Two people sometimes carry the heater over a sill with its tank full. The one at the back needs something to hold; that is this part, and it also carries the two cord wraps.

Datum: the plane of the barrel's air inlet, the ground, and the heater's middle plane. The tank's flange has its top 225 mm up and takes M5 bolts 75 and 215 mm ahead of the inlet plane, 228 mm to each side. The tank's wall stands at 210 mm, the flange's edge at 240 mm. The barrel is 236 mm across with its axis 428 mm up, and nothing may cover its inlet.

Each wrap has a cradle 59 mm long and two M5 screws 42 mm apart, one above the other. They face backward, about 490 mm up, 228 mm to each side.

Allow 400 N upward at the grip. Outdoor use, 40,000 a year, one bending radius.

A hoop that frames the inlet leaves it open. Its legs stand 456 mm apart, and its bar, 597 mm up, clears the top of the barrel by about 40 mm.

I bend it from 19 x 1.5 mm S355 tube and powder coat it. Four bends of 38 mm are enough: one where each leg leaves the flange, one at each end of the bar. The legs lean back 9 degrees from upright, which puts the bar 49 mm behind the inlet, where a hand can close round it.

The short overhang keeps the stress low. From the rear bolt to the bar is 124 mm, so each leg sees 200 N x 124 mm = 25 Nm. At the 5.5 mm bolt hole, with about 210 mm³, that is 118 MPa.

The wraps' holes go fore and aft through the straight part of each leg, well clear of the bends.

The model, in CadQuery:

```python
"""Rear handle."""

from math import cos, radians, sin
import cadquery as cq

SIDES = (-1, 1)  # the control side, the far side
CLEAR_M5 = 5.5
TANK_T = 1
SEAM_Z = 224
TUBE_D, TUBE_WALL, TUBE_R, TUBE_Y = 19, 1.5, 38, 228
HANDLE_Z = SEAM_Z + TANK_T + TUBE_D / 2
LONG_BOLTS = (-537, -215)
SHORT_BOLTS = (-664, -75)
REAR_LEAN = 81
WRAP_UP = 256
WRAP_HOLES = 21


def polar(r, angle, start=(0, 0)):
    return start[0] + r * cos(radians(angle)), start[1] + r * sin(radians(angle))


def hoop(*corners):
    """The corners of a tube that is the same on both sides, from those of one side (x, z)."""
    return [(x, -TUBE_Y, z) for x, z in corners] + [(x, TUBE_Y, z) for x, z in corners[::-1]]


REAR_KNEE = (-8, HANDLE_Z)
REAR_HANDLE = hoop((-234, HANDLE_Z), REAR_KNEE, polar(367, REAR_LEAN, REAR_KNEE))
WRAP_X, WRAP_Z = polar(WRAP_UP, REAR_LEAN, REAR_KNEE)
ALONG_X, ALONG_Z = polar(1, REAR_LEAN)
WRAP_PLANE = cq.Plane(
    origin=(WRAP_X, 0, WRAP_Z), xDir=(ALONG_X, 0, ALONG_Z), normal=(ALONG_Z, 0, -ALONG_X)
)

path = cq.Wire.makePolygon([cq.Vector(*p) for p in REAR_HANDLE]).fillet(TUBE_R)
tube = (
    cq.Workplane("YZ", origin=REAR_HANDLE[0])
    .circle(TUBE_D / 2)
    .circle(TUBE_D / 2 - TUBE_WALL)
    .sweep(path)
)

bolt_holes = (
    cq.Workplane("XY", origin=(0, 0, HANDLE_Z))
    .pushPoints([(x, side * TUBE_Y) for x in (LONG_BOLTS[1], SHORT_BOLTS[1]) for side in SIDES])
    .circle(CLEAR_M5 / 2)
    .extrude(TUBE_D / 2 + 1, both=True)
)
wrap_holes = (
    cq.Workplane(WRAP_PLANE)
    .rarray(2 * WRAP_HOLES, 2 * TUBE_Y, 2, 2)
    .circle(CLEAR_M5 / 2)
    .extrude(TUBE_D / 2 + 1, both=True)
)

result = tube.cut(bolt_holes).cut(wrap_holes)
```
